Our lifter's saddle holds its beam in one direction, and needs a second channel at right angles for wall panels. Four of these side plates, two on each side of the saddle, form it; 160 a year.

The datum is the tilt pivot's axis and the saddle's centre plane. The plate starts at the saddle's cheek, whose outer face is 43.5 from that plane. The beam, 65 wide and 130 high, lies with its top 135 above the pivot, under a cover plate that joins each pair. A 12 mm pin through each pair, and through a 20 mm bush welded under the beam, holds it, 150 out and 5 below the pivot.

Panel and beam together weigh about 450 kg and hang on the two pins. When the saddle is tilted, the cheeks take the sideways load, but a panel picked up 100 mm off centre also twists the beam in the channel with about 300 Nm. Used outdoors.

Each pin shares its load between two plates, so one plate sees about 1.1 kN. A panel 100 mm off centre adds 1 kN to one of the pins, 300 mm apart, and brings its plates to 1.6 kN each. On a 12 mm pin in 6 mm of steel that is only 22 MPa, and the twist decides the thickness.

The plates reach 180 mm out, 30 mm past the pin. Resisted at their ends, 360 mm apart, 300 Nm pushes with 0.83 kN. Over the 136 mm to the cheek that bends a root 160 high and 6 thick at about 120 MPa, even without help from the cover plate.

It is a flat laser-cut plate in S355, with straight edges at the cheek and along the top for the welds. The lower outer corner is cut off and still leaves 11 mm of steel beside the hole. The 12.5 mm pin hole is drilled in line through both plates after welding, because a hole cut beforehand would move with the weld.

CAD program (FreeCAD, mm):

```python
"""Wing."""

import FreeCAD as App
import Part
from FreeCAD import Vector

BEAM_Z = 220
SLEEVE = 65
BEAM_TOP = BEAM_Z + 2 * SLEEVE
PIN_HOLE = 12.5
SADDLE_PIN_X = 150
PIN_BUSH_D = 20
SADDLE_PIN_Z = BEAM_Z - PIN_BUSH_D / 2
PIVOT_Z = 215
CHEEK_T = 10
CHEEK_BOTTOM = 190
CHANNEL = SLEEVE + 2
CHEEK_Y = CHANNEL / 2 + CHEEK_T
WING_REACH = 180
WING_T = 6

bottom, top = CHEEK_BOTTOM - PIVOT_Z, BEAM_TOP - PIVOT_Z
outline = Part.makePolygon([
    Vector(CHEEK_Y, bottom, 0),
    Vector(WING_REACH - 20, bottom, 0),
    Vector(WING_REACH, bottom + 45, 0),
    Vector(WING_REACH, top, 0),
    Vector(CHEEK_Y, top, 0),
    Vector(CHEEK_Y, bottom, 0),
])
wing = Part.Face(outline).extrude(Vector(0, 0, WING_T))
pin_hole = Part.makeCylinder(PIN_HOLE / 2, WING_T + 2, Vector(SADDLE_PIN_X, SADDLE_PIN_Z - PIVOT_Z, -1))

result = wing.cut(pin_hole)
Part.show(result)
```
